- Takes the force of two crankshafts to a robot arm; one per reducer, 5,000 yearly.
- Depths run from the arm's face; x passes through both cranks.
- Arm: 50 mm spigot, 4 mm long; M14 screws at (0, ±42.5) and on a 97 mm circle, 35° either side; 6 mm pin at (0, 30).
- 38 balls of 8.5 mm circle at depth 27 on 129 mm, contact angle 40°, touching their outer ring on the discs' side, without inner ring; 12 kN.
- Seal lip for a 135 mm shaft, depth 8 to 16.
- Cranks at x = ±36: bearing cups 35 × 10, backs at depth 20.25, 3.3 kN each; 55 mm gears at depth 5.5 to 12.5. Their 22.5 mm pinion rises centrally.
- Discs orbit by 1.25 mm at depth 33 to 53. Their 23.5 mm holes lie at (0, ±42.5) and 40° either side.
- Rear plate at depth 55, with 12 mm dowels at the middle holes and M10 screws at the others. Emergency torque across: 1,030 N m.

The rear plate can only be reached through the discs' holes. Six posts of 20 mm do that and keep 0.5 mm clear of the orbiting discs. In an emergency each carries 1,030 / 0.0425 / 6 = 4.0 kN. Over its 24 mm length, with both ends held square, that bends the dowelled posts, the weakest, to about 70 MPa.

Posts and pockets all point along the axis, so the part is forged and then machined. 100Cr6 lets the ball track be induction hardened and ground straight into the body, with a groove radius of 4.42 mm.

Each gear gets a 59 mm pocket, 15 mm deep, with 2 mm of air round the teeth. That leaves a wall of just 2 mm under the seal's surface, the price of a 135 mm shaft. The cups press into 34.972 mm seats against 30 mm shoulders. A 30 mm bore lets the pinion through.

The part in CadQuery (millimetres):

```python
"""Output carrier. z counts from the reducer's rear face up to the arm's face at 76, so a depth d lies at z = 76 - d."""

import math
import cadquery as cq

LENGTH = 76
LEAD = 0.5  # chamfer of bores, holes and shaft ends
BREAK = 0.3  # chamfer of small edges
CORNER_R = 1  # inside corners of carrier and rear plate
DRILL_POINT = 140
CRANK_R = 36
STAGE_Z, STAGE_W = 33, 20  # middle and width of the room between the main bearings
STAGE_LOW, STAGE_HIGH = STAGE_Z - STAGE_W / 2, STAGE_Z + STAGE_W / 2
BALL_D = 8.5
BALL_CIRCLE_R = 64.5
BALL_Z = 6
CONTACT_ANGLE = 40
RACE_R = 0.52 * BALL_D
RACE_OFFSET = RACE_R - BALL_D / 2  # from a ball's centre to the raceway's, along the line of contact
RACE_CIRCLE_R = BALL_CIRCLE_R + RACE_OFFSET * math.cos(math.radians(CONTACT_ANGLE))
RACE_Z = BALL_Z - RACE_OFFSET * math.sin(math.radians(CONTACT_ANGLE))
RACE_WRAP = 75  # from the raceway's bottom up to its shoulder
MAIN_PRELOAD = 0.03  # along the axis, over both rows: about 8 kN
SPACER_T = 1
RING_FACE = {1: STAGE_HIGH, -1: STAGE_LOW - SPACER_T}  # thick faces of the front and the rear outer ring
OUTPUT_D = 135
CARRIER_LOW = STAGE_HIGH + 2
CARRIER_NECK = 57  # where the full diameter starts, above the balls
CENTRE_D = 30
PILOT_D, PILOT_DEPTH = 50, 5
RECESS_D, POCKET_D, POCKET_DEPTH = 47, 59, 15
POCKET_FLOOR = LENGTH - POCKET_DEPTH
LOAD_M, LOAD_DRILL = 14, 12
LOAD_MIDDLE_R, LOAD_OUTER_R, LOAD_SPREAD = 42.5, 48.5, 35
LOAD_DEPTH, LOAD_DRILL_DEPTH = 20, 24
INDEX_R, INDEX_D = 30, 6
INDEX_DEPTH = 10
POST_CIRCLE_R, POST_SPREAD = 42.5, 40
POST_D, POST_ROOT_R = 20, 1
CUP_SHOULDER_D = 30
PLATE_HIGH = STAGE_LOW - 2
SCREW_M = 10
SCREW_DRILL = 8.5
SCREW_DEPTH = 20
SCREW_DRILL_DEPTH = 24
DOWEL_D = 12
DOWEL_DEPTH = 21
DOWEL_HOLE_D = DOWEL_D + 0.005  # at most: a light drive fit on every m6 dowel, which its own thread can pull
TAPER_OD = 35
TAPER_T = 11.75
CUP_SEAT_D = TAPER_OD - 0.028  # 35 N6, in line through carrier and rear plate: no cup has play
WASHER_T = 1
FRONT_CUP_Z = STAGE_HIGH + WASHER_T + TAPER_T


def polar(radius, angle):
    return radius * math.cos(math.radians(angle)), radius * math.sin(math.radians(angle))


CRANK_POINTS = [(CRANK_R, 0), (-CRANK_R, 0)]
DOWEL_POINTS = [(0, POST_CIRCLE_R), (0, -POST_CIRCLE_R)]
SCREW_POINTS = [polar(POST_CIRCLE_R, side + way * POST_SPREAD) for side in (90, 270) for way in (-1, 1)]
POST_POINTS = [polar(POST_CIRCLE_R, side + way * POST_SPREAD) for side in (90, 270) for way in (-1, 0, 1)]
LOAD_POINTS = [polar(LOAD_OUTER_R if way else LOAD_MIDDLE_R, side + way * LOAD_SPREAD) for side in (90, 270) for way in (-1, 0, 1)]
INDEX_POINT = (0, INDEX_R)


def point_length(d, angle=DRILL_POINT):
    return d / 2 / math.tan(math.radians(angle / 2))


def turned(outline):
    """A solid of revolution about z. Each corner is (radius, z) or (radius, z, chamfer)."""
    return cq.Workplane("XZ").polyline(chamfered(outline)).close().revolve(360, (0, 0, 0), (0, 1, 0))


def chamfered(outline):
    """The outline's points, with each chamfer cut off its corner."""
    points = []
    for k, corner in enumerate(outline):
        if len(corner) == 2:
            points.append(corner)
            continue
        for other in (outline[k - 1], outline[(k + 1) % len(outline)]):
            share = corner[2] / math.dist(corner[:2], other[:2])
            points.append((corner[0] + share * (other[0] - corner[0]), corner[1] + share * (other[1] - corner[1])))
    return points


def bore(d, mouth, end, lead=LEAD, far_lead=0.0, point=False):
    """The room of a hole along z, from its chamfered mouth to a floor, a drill's point or a second mouth."""
    r, way = d / 2, math.copysign(1, end - mouth)
    near = [(r + lead, mouth), (r, mouth + way * lead)] if lead else [(r, mouth)]
    far = [(r, end - way * far_lead), (r + far_lead, end)] if far_lead else [(r, end)]
    return turned([(0, mouth), *near, *far, (0, end + way * point * point_length(d))])


def circles_at(part, radius, z):
    return part.edges("%CIRCLE").filter(
        lambda edge: math.isclose(edge.radius(), radius, abs_tol=1e-5) and math.isclose(edge.Center().z, z, abs_tol=1e-5)
    )


def pocket(d, mouth, floor, lead=BREAK, corner=CORNER_R):
    """The room of a round pocket, with a fillet at its floor."""
    return bore(d, mouth, floor, lead).faces("<Z").edges().fillet(corner)


def placed(body, points):
    """A copy of the body at each point."""
    return cq.Workplane("XY").pushPoints(points).eachpoint(body.val())


def race_point(way, angle):
    """The inner raceway at that angle from its bottom; it stands half the preload into its balls."""
    across, along = polar(RACE_R, angle)
    return RACE_CIRCLE_R - across, RING_FACE[way] + way * (RACE_Z - MAIN_PRELOAD / 2 + along)


def raceway(way):
    """Bottom, middle and shoulder of the inner raceway: way is 1 on the carrier, -1 on the rear plate."""
    return [race_point(way, share * RACE_WRAP) for share in (0, 0.5, 1)]


bottom, middle, shoulder = raceway(1)
carrier = (
    cq.Workplane("XZ")
    .polyline(chamfered([
        shoulder, (BALL_CIRCLE_R, shoulder[1] + 1), (BALL_CIRCLE_R, CARRIER_NECK), (OUTPUT_D / 2, CARRIER_NECK, LEAD), (OUTPUT_D / 2, LENGTH, LEAD),
        (0, LENGTH), (0, CARRIER_LOW), (bottom[0], CARRIER_LOW, LEAD), bottom]))
    .threePointArc(middle, shoulder)
    .close()
    .revolve(360, (0, 0, 0), (0, 1, 0))
)
carrier = circles_at(carrier, BALL_CIRCLE_R, CARRIER_NECK).fillet(CORNER_R)

# six posts that reach through the discs to the rear plate
post = turned([(0, PLATE_HIGH), (POST_D / 2, PLATE_HIGH, LEAD), (POST_D / 2, CARRIER_LOW), (0, CARRIER_LOW)])
carrier = carrier.union(placed(post, POST_POINTS))
carrier = circles_at(carrier, POST_D / 2, CARRIER_LOW).fillet(POST_ROOT_R)

# pilot, recess and the way for the pinion
carrier = (
    carrier
    .cut(bore(PILOT_D, LENGTH, LENGTH - PILOT_DEPTH))
    .cut(pocket(RECESS_D, LENGTH - PILOT_DEPTH, POCKET_FLOOR))
    .cut(bore(CENTRE_D, POCKET_FLOOR, CARRIER_LOW, far_lead=LEAD))
)

# gear pockets and the seats of the front cups
carrier = (
    carrier
    .cut(placed(pocket(POCKET_D, LENGTH, POCKET_FLOOR), CRANK_POINTS))
    .cut(placed(bore(CUP_SEAT_D, CARRIER_LOW, FRONT_CUP_Z), CRANK_POINTS))
    .cut(placed(bore(CUP_SHOULDER_D, POCKET_FLOOR, FRONT_CUP_Z, 0), CRANK_POINTS))
)

carrier = (
    carrier
    .cut(placed(bore(LOAD_M, LENGTH, LENGTH - LOAD_DEPTH, BREAK), LOAD_POINTS))
    .cut(placed(bore(LOAD_DRILL, LENGTH, LENGTH - LOAD_DRILL_DEPTH, 0, point=True), LOAD_POINTS))
    .cut(placed(bore(INDEX_D, LENGTH, LENGTH - INDEX_DEPTH, point=True), [INDEX_POINT]))
    .cut(placed(bore(SCREW_M, PLATE_HIGH, PLATE_HIGH + SCREW_DEPTH, BREAK), SCREW_POINTS))
    .cut(placed(bore(SCREW_DRILL, PLATE_HIGH, PLATE_HIGH + SCREW_DRILL_DEPTH, 0, point=True), SCREW_POINTS))
    .cut(placed(bore(DOWEL_HOLE_D, PLATE_HIGH, PLATE_HIGH + DOWEL_DEPTH, point=True), DOWEL_POINTS))
)

result = carrier
```
